Please draw a small anchor point for the clip of a light probe, on the outside of an underwater vehicle's tail. It sits on a flat of the plastic hull. Two M3 threads, 10 mm deep and 13 mm apart, lie in line with the water flow; measure from a point 3 mm behind the front one. About 25 mm is free ahead of and behind that point, and as much to either side.

The clip has a 3 mm pin that goes in crosswise to the flow and parallel to the flat. Allow 10 N on it in any direction, which is a 1 kg probe hanging in air. Lines and weed drag along the hull from the front. It lives in sea and fresh water. Quantity: 20 a year.

A 10 N load asks little of the metal, so the screws and the pin set the size. It is a 34 × 12 × 7 mm strip of 6061, milled on its side from a block so that one cut gives the whole profile, then drilled and anodised.

The pin's hole is 3.4 mm, crosswise at mid-height, 2 mm behind the datum. That puts it between the two screws, 1.6 mm of metal away from the front one, so a pull on the clip loads both. Above it 1.8 mm remains, where 10 N makes under 1 MPa. One mouth of the hole is countersunk.

The M3 screws are countersunk flush and 16 mm long, which puts 9 mm in the hull's thread. The front end slopes down to 1 mm, so a line sliding aft meets a ramp instead of a 7 mm step. The rear top edge is rounded.

The part in FreeCAD (millimetres):

```python
"""Probe strip. Lies on its side: y = 0 is the face against the hull's flat, and x runs aft from the brief's datum. The cross hole takes a probe's clip."""

import math

import FreeCAD as App
import Part
from FreeCAD import Vector

CLEAR = {2.5: 2.7, 3: 3.4, 4: 4.5, 5: 5.5, 6: 6.6}  # clearance holes
SINK = 2.24  # countersink across a thread's diameter, ISO 10642
STRIP_L = 34
STRIP_W = 12
STRIP_T = 7
STRIP_HOLES = (-3, 10)
STRIP_EYE = (2, 5.5)


def hole(d, depth, sink):
    """A through hole down from z = 0, running 1 mm past its depth, with a 90 degree countersink."""
    sink_depth = (sink - d) / 2
    drill = Part.makeCylinder(d / 2, depth + 1, Vector(0, 0, -depth - 1))
    mouth = Part.makeCone(d / 2, sink / 2, sink_depth, Vector(0, 0, -sink_depth))
    return drill.fuse(mouth)


def strip_outline():
    z = -STRIP_W / 2
    corner = 2
    arc_start = Vector(STRIP_L / 2, STRIP_T - corner, z)
    arc_end = Vector(STRIP_L / 2 - corner, STRIP_T, z)
    reach = corner * math.sqrt(0.5)
    arc_mid = Vector(STRIP_L / 2 - corner + reach, STRIP_T - corner + reach, z)
    lines = Part.makePolygon([
        arc_end,
        Vector(-6, STRIP_T, z),
        Vector(-STRIP_L / 2, 1, z),
        Vector(-STRIP_L / 2, 0, z),
        Vector(STRIP_L / 2, 0, z),
        arc_start,
    ])
    arc = Part.Arc(arc_start, arc_mid, arc_end).toShape()
    return Part.Face(Part.Wire(lines.Edges + [arc]))


strip = strip_outline().extrude(Vector(0, 0, STRIP_W))

eye = hole(CLEAR[3], STRIP_W, STRIP_EYE[1])
strip = strip.cut(eye.translated(Vector(STRIP_EYE[0], STRIP_T / 2, STRIP_W / 2)))

for x in STRIP_HOLES:
    screw = hole(CLEAR[3], STRIP_T, 3 * SINK)
    screw.Placement = App.Placement(Vector(x, STRIP_T, 0), App.Rotation(Vector(1, 0, 0), -90))
    strip = strip.cut(screw)

result = strip.removeSplitter()
Part.show(result)
```
